Four posts, all for one robot a year, join the floor and the deck of its torso. The deck's underside is 110 mm above the floor's top face. At each end one M5 screw comes through the plate on the post's axis, reaching 9.5 mm into the post from below and 8 mm from above. Sheet panels lie on the plates' edges, 10 mm from the axis on one side, and a circuit board's edge is 15 mm away on another. If a safety rope catches the robot, one post may be pulled with 1.5 kN. Students will take the torso apart often.

Stock 20 × 20 mm slotted profile in 6063-T6 already has a 4.2 mm core hole on its axis, the right size to tap M5. The post then needs only a saw cut to 110 mm and a thread 15 mm deep in each end, deeper than either screw reaches.

The pull puts 1,500 / 14.2 = 106 MPa into the M5 screw. At the shorter engagement of 8 mm, taking half the thread's cylinder as metal, the thread shears over about 63 mm², or 24 MPa. Both are comfortable.

The profile's half width of 10 mm just meets the sheet panels and leaves 5 mm to the circuit board. Its square ends stand flat on the plates. The four slots come with the stock, and this post doesn't use them. Both ends are alike.

The model, in build123d:

```python
"""Lower post."""

from build123d import *

X, Y, Z = Vector(1, 0, 0), Vector(0, 1, 0), Vector(0, 0, 1)
PLATE = 8
FLOOR_Z = 56
DECK_Z = 174
PROFILE, PROFILE_SLOT, PROFILE_CORE, SLOT_DEPTH = 20, 6.2, 4.2, 6.1  # 20 x 20 profile, slot 6
SLOT_LIP = 1.8


def disc(u, v, d):
    return Face(Wire.make_circle(d / 2, Plane((u, v, 0))))


def pad(sketch, axis, start, end, at=Location(), mode=Mode.ADD):
    """Extrudes a sketch along "x" (drawn in y, z), "y" (drawn in x, z) or "z" (drawn in x, y), from start to end."""
    plane, way = {"x": (Plane.YZ.offset(start), X), "y": (Plane.XZ.offset(-start), Y), "z": (Plane.XY.offset(start), Z)}[axis]
    way = (at * Pos(way)).position - at.position
    extrude((at * plane.location) * sketch, amount=end - start, dir=way, mode=mode)


def holes(places, d, depth, lead=0):
    """Holes from each place down its z, with a lead-in chamfer if given."""
    with Locations(*places):
        Cylinder(d / 2, depth, align=(Align.CENTER, Align.CENTER, Align.MAX), mode=Mode.SUBTRACT)
        if lead:
            Cone(d / 2, d / 2 + lead, lead, align=(Align.CENTER, Align.CENTER, Align.MAX), mode=Mode.SUBTRACT)


FLOOR_TOP = FLOOR_Z + PLATE


def profile_points():
    """Outline of the slotted profile."""
    half, slot, lip = PROFILE / 2, PROFILE_SLOT / 2, PROFILE / 2 - SLOT_LIP
    side = [(half, -half + 1), (half, -slot), (lip, -slot), (lip, -5.5), (half - 3.4, -5.5), (half - SLOT_DEPTH, -2.8),
            (half - SLOT_DEPTH, 2.8), (half - 3.4, 5.5), (lip, 5.5), (lip, slot), (half, slot), (half, half - 1)]
    return [p for c, s in ((1, 0), (0, 1), (-1, 0), (0, -1)) for p in [(u * c - v * s, u * s + v * c) for u, v in side]]


POST_THREAD = 15
length = DECK_Z - FLOOR_TOP

with BuildPart() as bar:
    pad(Face(Wire.make_polygon(profile_points())) - disc(0, 0, PROFILE_CORE), "z", 0, length)
    holes([Pos(0, 0, length), Rot(180, 0, 0)], 5, POST_THREAD)

result = bar.part
```
